The front shell of a guide robot is a thin formed skin. Near its upper edge it must be held to a fixed deck, and come off forward for service.

- Datum: floor under the drive axle, -y ahead.
- The deck is a 3.04 mm sheet, underside at z 410. Its edge runs through (0, -393), (±78, -374) and (±174, -306).
- The skin, 2.8 mm thick and nearly upright here, has its outside at (0, -404), (±106, -371) and (±191, -305).
- The part belongs to the skin, and slides onto the deck from the front without tools.
- It fixes the skin's height and passes a bump of 250 N, at about z 420, on to the deck.
- 12 a year.

Skin and deck edge follow different curves, 11 mm apart on the centre line. A part that fits both is awkward to machine and simple to sinter, so it is PA12.

It is a curved rib, 12 mm high. Its ends are cut straight fore and aft at x ±170, which is about 28° to each side of the nose at the skin. Its outer face follows the skin with 0.15 mm for glue, and that long face spreads a bump over the thin ABS. It reaches 28 mm in from the skin's outside.

A groove takes the deck's edge, with 0.4 mm of play above, below and behind. On the centre line it is about 17 mm deep and leaves nearly 8 mm of nylon behind it. A bump closes the play, and the groove's floor then bears on the deck.

Both lips of the mouth are chamfered by 1 mm, so the shell finds the sheet as it slides on.

CAD program (build123d, mm):

```python
"""Nose top rib."""

import math
from functools import cache
from build123d import *

HULL_WALL = 2.8
BOND = 0.15  # glue line
SKIRT_Z = 62  # the hull stands on the skirt ring at this height
SKIRT_ARCS = ((354, 440), (392, 387))  # the skirt's bow ahead and behind: its distance from the axle, its radius
FLARE_Z, FLARE_SLOPE, FLARE_ROUND = 64, 0.9, 8  # the lip flares out down to this height
FENDER_Z, FENDER_R, FENDER_HALF = 226, 340, 505  # both fenders are one spheroid about a line above the axle
BLEND = (90, 40)  # sharpness of the creases between prow, fenders and lip, ahead and behind
NOSE_ROWS = [(40, 270, 316, 2.2), (160, 285, 352, 2.1), (280, 302, 386, 2.0), (400, 321, 404, 1.8), (520, 322, 378, 1.5)]  # z, half width, length, fullness
TAIL_ROWS = [(40, 270, 362, 2.5), (160, 285, 390, 2.55), (280, 302, 406, 2.6), (400, 321, 410, 2.65), (520, 322, 402, 2.75)]
HULL_GRID = (24, 524, 50, 24)  # lowest and highest section, steps between them, points to a quarter
SHEET = 3.04
DECK_Z = 410
DECK_EDGE = [(0, -393), (78, -374), (174, -306), (244, -224), (326, -160), (326, 160), (286, 214), (229, 320), (165, 369), (0, 398)]
RIB_T = 12
RIB_W = 28
GROOVE_PLAY = 0.4


def row_at(rows, z):
    """The row at height z, on the smooth curve through all rows."""
    weights = [math.prod((z - b[0]) / (a[0] - b[0]) for b in rows if b is not a) for a in rows]
    return [sum(w * row[k] for w, row in zip(weights, rows)) for k in range(1, len(rows[0]))]


def oval(angle, half, length, full=2):
    """Radius of an oval at an angle from the nose; fullness 2 is an ellipse."""
    a = math.radians(angle)
    return (abs(math.sin(a) / half) ** full + abs(math.cos(a) / length) ** full) ** (-1 / full)


def polar(angle, r, z, y=0):
    a = math.radians(angle)
    return Vector(r * math.sin(a), y - r * math.cos(a), z)


def ease(t):
    t = min(max(t, 0), 1)
    return t * t * (3 - 2 * t)


def steps(first, last, count):
    return [first + (last - first) * k / count for k in range(count + 1)]


def skirt(angle):
    length, radius = SKIRT_ARCS[abs(angle) > 90]
    a, centre = math.radians(angle), radius - length
    return math.sqrt(radius**2 - (centre * math.sin(a)) ** 2) - centre * abs(math.cos(a))


def hull(angle, z):
    """Point of the hull: prow or tail, fenders and flared lip, blended."""
    body = oval(angle, *row_at(NOSE_ROWS if abs(angle) <= 90 else TAIL_ROWS, z))
    fender = oval(angle, FENDER_HALF, FENDER_R) * math.sqrt(1 - ((z - FENDER_Z) / FENDER_R) ** 2)
    lip = max(skirt(angle) - FLARE_SLOPE * FLARE_ROUND * math.log1p(math.exp((z - FLARE_Z) / FLARE_ROUND)), 1)
    sharp = BLEND[0] + (BLEND[1] - BLEND[0]) * ease((abs(angle) - 90) / 30)
    return polar(angle, (body**sharp + fender**sharp + lip**sharp) ** (1 / sharp), z)


def normal(skin, angle, z):
    return (skin(angle + 0.5, z) - skin(angle - 0.5, z)).cross(skin(angle, z + 1) - skin(angle, z - 1)).normalized()


def under(skin, angle, z, depth):
    """The point at height z that lies so deep under the skin."""
    level = z
    for _ in range(3 if depth else 0):
        level = z + depth * normal(skin, angle, level).Z
    point = skin(angle, level) - normal(skin, angle, level) * depth if depth else skin(angle, z)
    return Vector(point.X, point.Y, z)


def curve(points, closed=False):
    return Edge.make_spline(points, periodic=closed, parameters=list(range(len(points) + closed)))


def half_ring(skin, back, z, depth, count):
    """Level section of the front or back half of a skin, from the right side round to the left."""
    seam = skin(90, z).Y
    points = [under(skin, 180 - a if back else a, z, depth) for a in steps(0, 90, count)]
    points[-1] = Vector(points[-1].X, seam, z)
    return [Vector(-p.X, p.Y, z) for p in points[:0:-1]] + points


@cache
def half_body(skin, back, depth, low, high, levels, count):
    """All that lies so deep under one half of a skin, and 20 beyond its seam."""
    sections, beyond = [], Vector(0, -20 if back else 20, 0)
    for z in steps(low, high, levels):
        ring = half_ring(skin, back, z, depth, count)
        sections.append(Wire([curve(ring), *Wire.make_polygon([ring[-1], ring[-1] + beyond, ring[0] + beyond, ring[0]], close=False).edges()]))
    return Solid.make_loft(sections)


def hull_rib(back, low, half):
    way = 1 if back else -1
    with BuildPart() as rib:
        with BuildSketch(Plane.XY.offset(low)):
            with BuildLine():
                inner = [under(hull, 180 * back + way * -a, low + RIB_T / 2 * (low > SKIRT_Z), RIB_W - 2 * (low == SKIRT_Z)) for a in steps(0, half, 4)]
                inner = [(-p.X, p.Y) for p in inner[:0:-1]] + [(p.X, p.Y) for p in inner]
                Spline(*inner)
                Polyline(inner[-1], (inner[-1][0], way * 450), (inner[0][0], way * 450), inner[0])
            make_face()
        extrude(amount=RIB_T, dir=(0, 0, 1))
        add(half_body(hull, back, HULL_WALL + BOND, *HULL_GRID), mode=Mode.INTERSECT)
    return rib.part


def deck_outline():
    e, flip = DECK_EDGE, lambda p: (-p[0], p[1])
    with BuildSketch() as outline:
        with BuildLine():
            ThreePointArc(*e[1:4])
            Polyline(*e[3:7])
            ThreePointArc(*e[6:9])
            mirror(about=Plane.YZ)
            ThreePointArc(flip(e[1]), e[0], e[1])
            ThreePointArc(e[8], e[9], flip(e[8]))
        make_face()
    return outline.sketch


back = False
half = 32

middle, groove = DECK_Z + SHEET / 2, SHEET + 2 * GROOVE_PLAY
with BuildPart() as rib:
    add(hull_rib(back, DECK_Z - RIB_T / 2, half))
    with BuildSketch(Plane.XY.offset(middle)):
        add(deck_outline())
        offset(amount=GROOVE_PLAY, kind=Kind.INTERSECTION)
    extrude(amount=groove / 2, both=True, mode=Mode.SUBTRACT)
    mouth = rib.edges().filter_by(GeomType.BSPLINE).filter_by_position(Axis.Z, middle - groove / 2 - 0.1, middle + groove / 2 + 0.1)
    chamfer(mouth.sort_by(SortBy.LENGTH)[-2:], 1)

result = rib.part
```
